This door closes the mains compartment at the back of a machine's base, and cooling air enters through it. A fan elsewhere draws the air out through a throat of about 36 cm².

The opening is 520 wide and 540 high. From its centre, seen from behind: two hinges have their axis at x = 259, centred at heights +237 and -233. Each hinge's wing takes two M5 screws, 21 mm inside the axis and 30 mm apart. A quarter-turn lock with a 22 mm neck sits at (-228, +2), and its cam turns behind the frame post. On the same post, centred at height +102, stands a magnetic catch with a door switch; it stops the shut door and holds it by the inside of its sheet, from x = -252 to -235. Screw heads on the compartment's floor stand 4 mm above the opening's lower edge, and the door swings over them. An earth wire ends on an M4 stud near the hinges.

It opens by hand, through 180 degrees. The door may reach no more than 19 mm into the opening, where the catch's body begins. One a machine, 60 a year.

A flat sheet held at one edge would flap and rattle, so I fold the door to a tray: 1.2 mm DC01 with 18 mm flanges on all four sides, relieved at the corners so that it bends cleanly.

It is 516 x 532 mm. That leaves 2 mm at the sides and top but 6 mm at the bottom, so the lower flange passes the 4 mm screw heads with 2 mm to spare.

Air comes in through sixteen slots of 80 x 5 mm, in two columns low on the door. Together they open about 63 cm², well over the fan's 36, so the door doesn't throttle it.

The hinge holes are 6.4 mm for pressed-in M5 nuts, because 1.2 mm sheet holds no thread. The lock gets a 22.5 mm hole and the earth stud a 4 mm one. Laser cutting makes all of these in one go, before folding and powder coating. On the inside, a 12 mm circle round the earth stud's hole must be masked from the powder, because the earth wire's washer and lug need bare metal.

The model, in build123d:

```python
"""Rear door. Opens on the breaker and the feeder controllers, and lets the cooling air in.

Seen from behind, x runs to the right and y up; the outer face is on z = 0.
The origin is the door's centre, 2 mm above the opening's centre.
"""

from collections import namedtuple
from build123d import *

UP = Vector(0, 0, 1)
SIDES = (-1, 1)
CUT = Mode.SUBTRACT
CLINCH_HOLE = {3: 4.2, 4: 5.4, 5: 6.4}
PROFILE = 40  # T-slot profile 40 x 40, slot 8
HALF = PROFILE / 2
WIDTH = 600
DEPTH = 750
FLOOR_GAP, BASE_TOP = 70, 690
LOW_Z = FLOOR_GAP + HALF
TOP_Z = BASE_TOP - HALF
CROSS_L, SIDE_L = WIDTH - 2 * PROFILE, DEPTH - 2 * PROFILE
SHEET = 1.2  # all covers; bends have an inside radius of one thickness
GAP, RELIEF = 2, 0.6
SIDE_PANEL = (SIDE_L - 2 * GAP, TOP_Z - LOW_Z - PROFILE - 2 * GAP)
LOW_PANEL = (CROSS_L - 2 * GAP, SIDE_PANEL[1])
VENT, VENT_PITCH = (80, 5), 12
DOOR_D = 18
REAR_DOOR = (LOW_PANEL[0], LOW_PANEL[1] - 4)
REAR_HINGE_Z = 235
LOCK_AT = (-228, 0)
Hinge = namedtuple("Hinge", "long wide thick reach pitch screw")
DOOR_HINGE = Hinge(50, 29, 5, HALF + GAP / 2, 30, 5)
BUTTON_HOLE = 22.5  # for 22 mm controls
STUD_D = 4
DOOR_EARTH = 30


def on(point, out=UP, across=None):
    """A place at a point, with its z along out and its x along across."""
    return Location(Plane(origin=Vector(point), x_dir=across, z_dir=out))


def block(x, y, z, mode=Mode.ADD):
    """A box between two values on each axis."""
    with Locations((min(x), min(y), min(z))):
        Box(abs(x[1] - x[0]), abs(y[1] - y[0]), abs(z[1] - z[0]), align=(Align.MIN,) * 3, mode=mode)


def about(size, middle=0):
    return middle - size / 2, middle + size / 2


def pierce(d, points, out=UP, reach=5):
    """Holes that the laser cuts in a sheet."""
    with Locations(*[on(p, out) for p in points]):
        Cylinder(d / 2, 2 * reach, mode=CUT)


def folded(points, plane, t=SHEET):
    """The section of a bent sheet whose middle runs through the points."""
    line = [Vector(p) for p in points]
    normals = [UP.cross((b - a).normalized()) for a, b in zip(line, line[1:])]
    mitres = [(a + b) / (1 + a.dot(b)) for a, b in zip([normals[0], *normals], [*normals, normals[-1]])]
    left, right = ([p + m * (s * t / 2) for p, m in zip(line, mitres)] for s in (1, -1))
    with BuildSketch(plane) as sketch:
        with BuildLine():
            Polyline(*left, *right[::-1], close=True)
        make_face()
        for k in range(1, len(line) - 1):
            inner, outer = (left[k], right[k]) if normals[k - 1].cross(normals[k]).Z > 0 else (right[k], left[k])
            for corner, radius in ((inner, t), (outer, 2 * t)):
                fillet(sketch.vertices().sort_by_distance(corner)[0], radius)
    return sketch.sketch


def tray(w, h, depth):
    """A sheet with its face on z = 0 and four flanges folded to -z; the corners are relieved at the bends and closed below them."""
    for plane, span, run in ((Plane.XZ, w, h), (Plane.YZ, h, w)):
        edge = (span - SHEET) / 2
        extrude(folded([(-edge, -depth), (-edge, -SHEET / 2), (edge, -SHEET / 2), (edge, -depth)], plane), run / 2 - 2 * SHEET - RELIEF, both=True)
    for s in SIDES:
        block((s * w / 2, s * (w / 2 - SHEET)), about(h - 2 * SHEET - 0.4), (-depth, -4 * SHEET))
        block(about(w - 2 * SHEET - 0.4), (s * h / 2, s * (h / 2 - SHEET)), (-depth, -4 * SHEET))


def slits(size, points, plane=Plane.XY):
    with BuildSketch(plane) as sketch:
        with Locations(*points):
            SlotOverall(*size)
    return sketch.sketch


def hinge_screws(hinge, side):
    """Where a leaf's screws stand, from the middle of the hinge: side -1 is the fixed leaf."""
    return [(side * hinge.reach, s * hinge.pitch / 2) for s in SIDES]


def door_leaf(w, h, hinge_z):
    """The hinges are at +x."""
    tray(w, h, DOOR_D)
    pierce(CLINCH_HOLE[DOOR_HINGE.screw], [((w + GAP) / 2 - x, s * hinge_z + y, 0) for s in SIDES for x, y in hinge_screws(DOOR_HINGE, 1)])
    pierce(STUD_D, [(w / 2 - DOOR_EARTH, 0, 0)])


with BuildPart() as part:
    door_leaf(*REAR_DOOR, REAR_HINGE_Z)
    extrude(slits(VENT, [(x, -190 + VENT_PITCH * k) for x in (20, 130) for k in range(8)]), -SHEET, mode=CUT)
    pierce(BUTTON_HOLE, [(*LOCK_AT, 0)])

result = part.part
```
